An inspection camera looks straight down through a steel tray in a machine's canopy. Design the bracket that holds it.

Datum: the lens axis at the tray's top face; y points to the rear.

- Camera: 29 mm square, 42 mm high, its lower face 8 mm below the datum. Two M3 threads, 5 mm deep, are in its rear side (y = 14.5) at x = ±10, 24 mm above the datum.
- The tray has a 38 mm square hole round the camera, and two M4 nuts at x = ±12, y = 42.
- The camera looks at a table 918 mm below the datum. The picture must be centred front to rear at installation. The lens has 2 mm of free space all round further down.
- Camera and lens weigh 150 g. The machine's axes shake the canopy slightly.
- Screws are driven from above and from the rear.
- One per machine, 100 a year.

The camera's threads face the rear and the nuts face up, so a plain L joins them: one upright, one foot, one bend. It is laser-cut from 2 mm DC01, 40 mm wide. For 150 g that is ample, and the width gives the camera a broad face to sit square against.

The upright stands at y = 14.5, flat on the camera's rear side. It is 34 mm high, which leaves 10 mm above the centres of the two 3.4 mm holes. The foot runs back to y = 54, past the nuts and well beyond the tray's hole, which ends at y = 19.

Fine centring is done in the foot. Its two holes are slots, 4.5 x 10 mm, lengthwise in y. They would allow about 3 mm each way, so the lens's 2 mm of free space sets the limit. That alone can't centre the picture: a bend that is 1° out, which is usual, shifts it by 918 x tan 1° = 16 mm at the table. Steel shims must therefore set the tilt at installation: under the foot's front edge they aim the camera forward, under its rear edge backward. The foot bears on the tray from y = 19 to 54, so 0.05 mm of shim moves the picture by about 918 x 0.05 / 35 = 1.3 mm, and a full 1° takes 35 x tan 1° = 0.6 mm. Shims are added until the picture, with the screws tight, is within 1.5 mm of the centre. The slots take up the rest, and leave the lens 0.5 mm clear. The part is tumbled to take off the edges, then powder-coated black.

CAD program (FreeCAD, mm):

```python
"""Camera bracket."""

import math

import FreeCAD as App
import Part
from FreeCAD import Vector

SKIN = 1.5
PLATE = 2
SOFFIT_Z = 1595
ARM = 30
ARM_Z = SOFFIT_Z + SKIN
LIGHT_Z = ARM_Z + ARM
CAMERA_Z = 1620
CAMERA = 29
CAMERA_HOLES, CAMERA_FOOT = [(-10, 32), (10, 32)], [(-12, 42), (12, 42)]
CLEAR = {3: 3.4, 4: 4.5, 5: 5.5, 6: 6.6, 8: 9, 10: 11}  # ISO 273 medium
BACK = Vector(0, 1, 0)
UP = Vector(0, 0, 1)


def line(a, b):
    return Part.LineSegment(a, b).toShape()


def arc(a, b, c):
    return Part.Arc(a, b, c).toShape()


def fold(y, depth, height, t, start, end):
    """An L of sheet of thickness t along x; the bend has an inside radius of t."""
    def at(v, w):
        return Vector(start, v, w)

    r = 2 * t
    cy, cz = y + r, r
    k = math.sqrt(0.5)
    wire = Part.Wire([
        line(at(y, height), at(y, cz)),
        arc(at(y, cz), at(cy - r * k, cz - r * k), at(cy, 0)),
        line(at(cy, 0), at(depth, 0)),
        line(at(depth, 0), at(depth, t)),
        line(at(depth, t), at(cy, t)),
        arc(at(cy, t), at(cy - t * k, cz - t * k), at(y + t, cz)),
        line(at(y + t, cz), at(y + t, height)),
        line(at(y + t, height), at(y, height)),
    ])
    return Part.Face(wire).extrude(Vector(end - start, 0, 0))


def slot(x, y, w, h, start, end):
    """A slot along y, of overall length h, about its middle."""
    r = w / 2
    s = h / 2 - r
    wire = Part.Wire([
        line(Vector(x + r, y - s, start), Vector(x + r, y + s, start)),
        arc(Vector(x + r, y + s, start), Vector(x, y + s + r, start), Vector(x - r, y + s, start)),
        line(Vector(x - r, y + s, start), Vector(x - r, y - s, start)),
        arc(Vector(x - r, y - s, start), Vector(x, y - s - r, start), Vector(x + r, y - s, start)),
    ])
    return Part.Face(wire).extrude(UP * (end - start))


rise = CAMERA_Z - LIGHT_Z - SKIN
bracket = fold(CAMERA / 2, 54, 34, PLATE, -20, 20)
for x, z in CAMERA_HOLES:
    bracket = bracket.cut(Part.makeCylinder(CLEAR[3] / 2, PLATE + 2, Vector(x, CAMERA / 2 - 1, z + rise), BACK))
for x, y in CAMERA_FOOT:
    bracket = bracket.cut(slot(x, y, CLEAR[4], 10, -1, PLATE + 1))  # slots to centre the field

result = bracket
Part.show(result)
```
